Between the spinning blade rows of a turbomolecular pump stand fixed rows of vanes that turn the gas toward the next rotor row. The rotor is already assembled when they go in, so each row is two half rings, pushed in from the sides. Design the half for the two lower rows: four in a pump, 6,000 a year. Heights are from the rim's underside.
- Rotor rows: Ø110 mm, solid inside Ø70 mm. The one below ends at −1 mm, the one above starts at 6 mm. Keep about 1 mm from both.
- Their blades stand at 20° and rise anticlockwise, the way the rotor turns.
- Rotor hub between the rows: Ø44 mm. A shock moves it up to 0.2 mm sideways.
- Rim: clamped between rings of 111.4 mm bore, inside a locating bore of 115.06 mm.
- High vacuum, vented several times a day.

6,000 halves a year pay for a die, so the part is stamped from one sheet and its vanes are bent up in the same tool. 5052-H32 is 0.8 mm thick here and takes the bend, whose inside radius equals the thickness.

Each half has 12 vanes at 22°, rising clockwise, against the slant of the rotor's blades. They reach 4.7 mm above the underside, so the half slides into the 7 mm between rows and ends up 1 mm from the row below and 1.3 mm from the one above.

The vanes run from a radius of 36 mm to 52.5 mm, opposite the open part of the rotor row. Inside them the sheet stays flat and closes the area facing the solid disc, where gas would only leak back. The 45.4 mm bore clears the hub by 0.7 mm.

Each half stops 0.15 mm short of the centre line, so the pair can't jam.

The part in FreeCAD (millimetres):

```python
"""Lower stator half."""

from math import cos, radians, tan

import FreeCAD as App
import Part
from FreeCAD import Vector

LOWER_VANES = (36, 12, 22)
STATOR_BORE, SHEET, SPLIT, VANE_TIP, VANE_SLOT, SPOKE, RELIEF, END_LAND = 45.4, 0.8, 0.15, 52.5, 0.8, 1.6, 0.3, 3
STEP_D = 115
RIM_D = STEP_D - 0.2


def vane_layout(vanes):
    """Where each vane's bend lies, and the flat outlines of a vane and its window. The bend starts on the x axis."""
    root, count, _ = vanes
    pitch = (180 - 2 * END_LAND) / count

    def trapezoid(x0, x1, margin):
        y0, y1 = [(RELIEF + margin) / cos(radians(pitch)) - x * tan(radians(pitch)) for x in (x0, x1)]
        return [Vector(x0, RELIEF, 0), Vector(x0, y0, 0), Vector(x1, y1, 0), Vector(x1, RELIEF, 0)]

    return [END_LAND + k * pitch for k in range(1, count + 1)], trapezoid(root, VANE_TIP, SPOKE + VANE_SLOT), trapezoid(root - VANE_SLOT, VANE_TIP + VANE_SLOT, SPOKE)


def bend_allowance(slant):
    return radians(slant) * 1.38 * SHEET


vanes = LOWER_VANES

(root, _, slant), (angles, flap, window) = vanes, vane_layout(vanes)
bend = Vector(0, 0, 2 * SHEET), Vector(-1, 0, 0)

section = Part.Face(Part.makePolygon([
    Vector(root, 0, 0),
    Vector(VANE_TIP, 0, 0),
    Vector(VANE_TIP, 0, SHEET),
    Vector(root, 0, SHEET),
], True))
leaf = Part.Face(Part.makePolygon([
    Vector(root, 0, 0),
    *[point + Vector(0, bend_allowance(slant), 0) for point in flap[1:3]],
    Vector(VANE_TIP, 0, 0),
], True))
vane = section.extrude(Vector(0, RELIEF, 0)).fuse([
    section.revolve(*bend, slant),
    leaf.extrude(Vector(0, 0, SHEET)).rotated(*bend, slant),
]).removeSplitter()

p = Part.makeCylinder(RIM_D / 2, SHEET).cut(Part.makeCylinder(STATOR_BORE / 2, SHEET))
p = p.common(Part.makeBox(RIM_D, RIM_D, SHEET, Vector(-RIM_D / 2, SPLIT, 0)))
opening = Part.Face(Part.makePolygon(window, True)).extrude(Vector(0, 0, SHEET))
p = p.cut([opening.rotated(Vector(0, 0, 0), Vector(0, 0, 1), a) for a in angles])
p = p.fuse([vane.rotated(Vector(0, 0, 0), Vector(0, 0, 1), a) for a in angles])

result = p.removeSplitter()
Part.show(result)
```
